Job: the inboard half of a two-part wheel rim for an electric golf trolley. It holds half the tyre and ties it to the hub motor. Distances go inboard from the tyre's middle plane, where the outer half joins.

The solid tyre grips a seat of 105.5 mm radius. Its bore is moulded 2.2 mm smaller in radius and stretched on. It has five grooves, 72° apart, about 6 mm wide and 4.4 mm deep. Its side is cut back at 34 mm, out to 116 mm radius, to take a flange 3 mm thick.

The motor's drum, 65 mm in radius, passes through the middle. Its flange, 76 mm in radius, has its face at 22 mm and takes five 4.2 mm screws at 71 mm radius, in line with the tyre's grooves. Ten 3.5 × 16 mm screws join the halves at 95 mm radius, 15.8° either side of the lines midway between the grooves.

The wheel carries 196 N and 24 N m. It runs wet. Quantity: 4,000 a year.

Torque has to get from drum to tyre without slip, so both ends are positive. Five keys on the seat, about 2.2 mm high, fill the width of the tyre's grooves and share 24 N m / 0.107 m = 225 N, or 45 N each. Five screws into bosses at 71 mm radius take 68 N each from the drum.

PA6-GF30 suits a stiff ribbed part at this volume, and one mould makes it with no slides. Five spokes branch from the barrel to the ring. Their ribs are 2.6 mm thick at the joint and thin out with the draft.

The barrel's bore clears the drum by about 0.4 to 1 mm and ends at 22 mm, where the drum's flange bears on it. Beyond that the rim opens as a cone to give the flange room. The joining screws sit in deep wells 4 mm from the joint, so 12 mm of each reaches the other half.

CAD program (build123d, mm):

```python
"""Inner rim. The joint is at z = 0 and z points outboard, so distances inboard are negative."""

import math
from collections import namedtuple
from functools import cache
from build123d import *

DRAFT, FINE_DRAFT = 1.0, 0.6
WALL = 3
SIDES = (1, -1)
Screw = namedtuple("Screw", "d clear pilot head")
ST35 = Screw(3.5, 4, 2.8, 7.4)
ST42 = Screw(4.2, 4.7, 3.3, 8.8)
RIM_R = 105.5
RIM_HALF = 37
INNER_FLANGE_R = 116
SPOKES, BARREL_R, DISC_R, RIM_SCREW_R, RIM_SCREW_ANGLE, RIM_RIB, SPOKE_NODE = 5, 69, 66, 95, 16, 2.2, 84
DRUM_R = 65
DRUM_FLANGE_R = 76
DRUM_MOUTH = -28
DRUM_SCREW_R = 71
DRUM_FLANGE_T = 6


def polar(r, angle, about=(0, 0)):
    return about[0] + r * math.cos(math.radians(angle)), about[1] + r * math.sin(math.radians(angle))


def lean(height, draft=DRAFT):
    """How far a drafted wall moves over its height."""
    return abs(height) * math.tan(math.radians(draft))


def outline(corners, grow=0.0, z=0.0):
    """The lines and arcs through corners (x, y) or (x, y, radius), grown outward, at height z."""
    points = [Vector(c[0], c[1], z) for c in corners]
    hand = math.copysign(1, sum(a.X * b.Y - a.Y * b.X for a, b in zip(points, points[1:] + points[:1])))
    bends = []
    for k, p in enumerate(points):
        a, b = (p - points[k - 1]).normalized(), (points[(k + 1) % len(points)] - p).normalized()
        out_a, out_b = Vector(a.Y, -a.X) * hand, Vector(b.Y, -b.X) * hand
        p = p + (out_a + out_b) * (grow / (1 + out_a.dot(out_b)))
        if len(corners[k]) < 3 or not corners[k][2]:
            bends.append((p,))
            continue
        r, half = max(corners[k][2] + grow * math.copysign(1, a.cross(b).Z * hand), 0.2), math.radians(a.get_angle(b)) / 2
        bends.append((p - a * r * math.tan(half), p + (b - a).normalized() * r * (1 / math.cos(half) - 1), p + b * r * math.tan(half)))
    edges = []
    for bend, after in zip(bends, bends[1:] + bends[:1]):
        if len(bend) == 3:
            edges.append(Edge.make_three_point_arc(*bend))
        edges.append(Edge.make_line(bend[-1], after[0]))
    return edges


def sketch(corners, plane=Plane.XY, grow=0.0):
    return plane * Face(Wire(outline(corners, grow)))


def section(corners):
    """A half section of corners (r, z), to revolve about Z."""
    return sketch(corners, Plane.XZ)


def flank(a, b):
    """The flat or conical face between an outline's edge and the same edge on the next level."""
    if a.geom_type == GeomType.LINE:
        return Face(Wire.make_polygon([a @ 0, a @ 1, b @ 1, b @ 0]))
    if abs(Vector(a.arc_center - b.arc_center).cross(Vector(0, 0, 1))) > 1e-5:
        return Face.make_surface_from_curves(a, b)
    return Face.revolve(Edge.make_line(a @ 0, b @ 0), math.degrees(a.length / a.radius), Axis(a.arc_center, (a @ 0 - a.arc_center).cross(a % 0)))


def stack(corners, levels, plane=Plane.XY):
    """An outline carried straight from level to level (z, grow)."""
    rims = [outline(corners, grow, z) for z, grow in levels]
    sides = [flank(a, b) for low, high in zip(rims, rims[1:]) for a, b in zip(low, high)]
    return plane * Solid(Shell([Face(Wire(rims[0])), *sides, Face(Wire(rims[-1]))]))


def prism(corners, z0, z1, draft=DRAFT, grow=0.0, plane=Plane.XY):
    """An outline at z0, drawn to z1 and narrowing by the draft."""
    return stack(corners, [(z0, grow), (z1, grow - lean(z1 - z0, draft))], plane)


def post(at, d, z0, z1, draft=DRAFT, plane=Plane.XY):
    """A round boss or core pin of diameter d at z0, narrowing toward z1."""
    foot = Plane((at[0], at[1], z0), x_dir=(1, 0, 0), z_dir=(0, 0, math.copysign(1, z1 - z0)))
    high = abs(z1 - z0)
    return plane * (Solid.make_cone(d / 2, d / 2 - lean(high, draft), high, foot) if draft else Solid.make_cylinder(d / 2, high, foot))


def pin(at, d, z0, z1, plane=Plane.XY):
    return post(at, d, z0, z1, 0, plane)


def pilot(screw, at, mouth, floor, plane=Plane.XY):
    """A moulded hole for a thread-forming screw."""
    return post(at, screw.pilot + 0.15, mouth, floor, FINE_DRAFT, plane)


def box(x0, x1, y0, y1, r=0):
    return [(x0, y0, r), (x1, y0, r), (x1, y1, r), (x0, y1, r)]


def bar(a, b, width):
    """The outline of a rib from a to b."""
    across = Vector(a[1] - b[1], b[0] - a[0]).normalized() * (width / 2)
    return [(p[0] + s * across.X, p[1] + s * across.Y) for p, s in ((a, -1), (b, -1), (b, 1), (a, 1))]


def spun(corners):
    return Solid.revolve(section(corners), 360, Axis.Z)


RIM_SCREWS = [polar(RIM_SCREW_R, 360 / SPOKES * k + s * (RIM_SCREW_ANGLE - 0.2)) for k in range(SPOKES) for s in SIDES]
DRUM_SCREWS = [polar(DRUM_SCREW_R, 360 / SPOKES * (k + 0.5)) for k in range(SPOKES)]


@cache
def rim_half(flange):
    """Ring and branching spokes, from the joint in the middle plane to the edge."""
    edge, ring_in = RIM_HALF, RIM_R - WALL
    ribs = [((SPOKE_NODE, 0), (ring_in + 1, 0))]
    for s in SIDES:
        ribs += [((DISC_R, s * 11), (SPOKE_NODE, 0)), ((DISC_R, s * 14), (ring_in + 1, s * (RIM_SCREW_ANGLE - 3.6))), ((DISC_R, s * 15), (ring_in + 1, s * (RIM_SCREW_ANGLE + 3.6)))]
    with BuildPart() as half:
        revolve(section([(ring_in - 0.5, 0), (RIM_R - 0.5, 0), (RIM_R, edge - WALL), (flange, edge - WALL), (flange, edge, 1), (ring_in, edge)]), Axis.Z)
        for turn in range(0, 360, 360 // SPOKES):
            add([post(polar(SPOKE_NODE, turn), 5.4, 0, edge - 2, FINE_DRAFT), *(prism(bar(*(polar(r, turn + a) for r, a in rib), RIM_RIB + 0.4), 0, edge - 2, FINE_DRAFT) for rib in ribs)])
        add([Rot(0, 0, 360 / SPOKES * (k + 0.5)) * prism(box(RIM_R - 2, RIM_R + 2.2, -3.2, 3.2), edge - WALL + 0.5, 0, FINE_DRAFT) for k in range(SPOKES)])
    return half.part


@cache
def make_inner_rim():
    flange = DRUM_MOUTH + DRUM_FLANGE_T
    with BuildPart() as rim:
        mirror(rim_half(INNER_FLANGE_R), Plane.XY)
        add(spun([(0, flange), (DRUM_FLANGE_R + 1, flange), (RIM_R - 9, -RIM_HALF + 1), (RIM_R - 9, -RIM_HALF - 1), (0, -RIM_HALF - 1)]), mode=Mode.SUBTRACT)
        add(post((0, 0), 2 * BARREL_R, 0, flange, FINE_DRAFT))
        add([post(at, 9.4, 0, flange) for at in DRUM_SCREWS])
        add(post((0, 0), 2 * DRUM_R + 1.2, 1, flange - 1, FINE_DRAFT), mode=Mode.SUBTRACT)
        add([pilot(ST42, at, flange, 0.1) for at in DRUM_SCREWS], mode=Mode.SUBTRACT)
        add([post(at, 10, 0, -4) for at in RIM_SCREWS])
        add([post(at, ST35.head + 0.8, -RIM_HALF, -4, FINE_DRAFT) for at in RIM_SCREWS], mode=Mode.SUBTRACT)
        add([pin(at, ST35.clear, -5, 0) for at in RIM_SCREWS], mode=Mode.SUBTRACT)
    return rim.part


result = make_inner_rim()
```
